- Drives the first wheel of a robot joint's gear train from a small DC motor.
- Heights are from the motor's mounting face, along its shaft, in mm.
- Shaft: 2 mm across, knurled to 2.03 near its end, which is at 3.5.
- The motor's nose fills the space up to 1.2. A fixed roof lies at 3.8.
- Mate: a hardened steel wheel, 52 teeth, module 0.3, 20 degrees, shift -0.4, at 9.45 centres, from 2.3 to 3.3.
- 9.8 mN m at stall, 11,500 rpm, both directions, greased.
- It must never slip on the shaft.
- 10,000 a year.

The centres give 2 × 9.45 / 0.3 - 52 = 11 teeth. At stall they carry 9.8 / 1.65 = 5.9 N, or 20 MPa over width and module before the form factor. Brass is enough for that, and it turns, reams and hobs easily at this size.

The thin place is between tooth root and bore. A shift of +0.4, which the mate's -0.4 calls for, puts the root at 2.75 mm and leaves 0.37 over the 2 mm bore. Without the shift only 0.25 would remain.

The mesh needs 1 mm of width, but the pinion is 2.2 long so that the press fit has more of the knurl to grip. It reaches from 1.3 to 3.5, clear of the nose by 0.1 and of the roof by 0.3. The teeth run the whole length, so the hob passes straight through. A 0.1 chamfer at one end of the bore leads the shaft in.

CAD program (build123d, mm):

```python
"""Motor pinion. Its outer end, at height 3.5, lies on z = 0, and +Z points toward the motor."""

import math
from typing import NamedTuple
from build123d import *

class Gear(NamedTuple):
    """An involute spur gear."""

    module: float
    teeth: int
    shift: float = 0
    pressure_angle: float = 20
    thinning: float = 0.05  # of the module
    clearance: float = 0.4  # of the module, from its root to its mate's tip

    @property
    def pitch_d(self):
        return self.module * self.teeth

    @property
    def tip_d(self):
        return self.pitch_d + 2 * self.module * (1 + self.shift)

    @property
    def root_d(self):
        return self.tip_d - 2 * self.module * (2 + self.clearance)

    @property
    def backlash(self):
        return round(self.thinning * self.module, 3)


MOTOR_PINION = Gear(0.3, 11, 0.4, clearance=0.32)
BREAK = 0.1
MOTOR_PINION_W = 2.2
MOTOR_SHAFT_D = 2


def prism(sketch, start, end, draft=0, mode=Mode.ADD):
    """Extrudes a sketch from one depth to another, narrowing by the draft."""
    root = Plane(origin=(0, 0, start), z_dir=(0, 0, end - start))
    for face in sketch.faces():
        solid = Solid.extrude(Pos(0, 0, start) * face, (0, 0, end - start))
        sides = [f for f in solid.faces() if f.bounding_box().size.Z > 1e-3]
        add(solid.draft(sides, root, draft) if draft else solid, mode=mode)


def circles(d, places=((0, 0),)):
    with BuildSketch() as sketch:
        with Locations(*places):
            Circle(d / 2)
    return sketch.sketch


def turned(points):
    """A solid of revolution about Z through (diameter, z) points."""
    with BuildPart() as part:
        with BuildSketch(Plane.XZ):
            Polygon(*[(d / 2, z) for d, z in points], align=None)
        revolve(axis=Axis.Z)
    return part.part


def lead_in(d, z, way, places=((0, 0),), size=0.3):
    """The chamfers at the mouths of holes that run from depth z in the direction way."""
    cone = turned([(0, z), (d + 2 * size, z), (d, z + way * size), (0, z + way * size)])
    return [Pos(place) * cone for place in places]


def flank(gear, tip_d, foot_d):
    """(radius, half the tooth's angle) at five places along an involute flank, from its foot to the tip."""
    pressure = math.radians(gear.pressure_angle)
    base = gear.pitch_d / 2 * math.cos(pressure)
    thickness = gear.module * (math.pi / 2 + 2 * gear.shift * math.tan(pressure)) - gear.backlash
    foot = max(base, foot_d / 2)
    radii = [foot + (tip_d / 2 - foot) * (k / 4) ** 1.5 for k in range(5)]
    involute = lambda angle: math.tan(angle) - angle
    return [(r, math.degrees(thickness / gear.pitch_d + involute(pressure) - involute(math.acos(min(base / r, 1))))) for r in radii]


def polar(r, angle):
    return r * math.cos(math.radians(angle)), r * math.sin(math.radians(angle))


def teeth(gear, tip_d=None):
    """A gear's outline with round roots, and one tooth on +X."""
    tip_d, foot_r = tip_d or gear.tip_d, gear.root_d / 2 + (gear.clearance + 0.05) * gear.module
    side = flank(gear, tip_d, 2 * foot_r)
    foot, tip, step = side[0][1], side[-1][1], 360 / gear.teeth
    with BuildSketch() as sketch:
        with BuildLine():
            for middle in (k * step for k in range(gear.teeth)):
                for way in (-1, 1):
                    if side[0][0] > foot_r:
                        Line(polar(foot_r, middle + way * foot), polar(side[0][0], middle + way * foot))
                    Spline(*[polar(r, middle + way * angle) for r, angle in side])
                CenterArc((0, 0), tip_d / 2, middle - tip, 2 * tip)
                ThreePointArc(polar(foot_r, middle + foot), polar(gear.root_d / 2, middle + step / 2), polar(foot_r, middle + step - foot))
        make_face()
    return sketch.sketch


with BuildPart() as gear:
    prism(teeth(MOTOR_PINION), 0, MOTOR_PINION_W)
    prism(circles(MOTOR_SHAFT_D), 0, MOTOR_PINION_W, mode=Mode.SUBTRACT)
    add(lead_in(MOTOR_SHAFT_D, MOTOR_PINION_W, -1, size=BREAK), mode=Mode.SUBTRACT)

result = gear.part
```
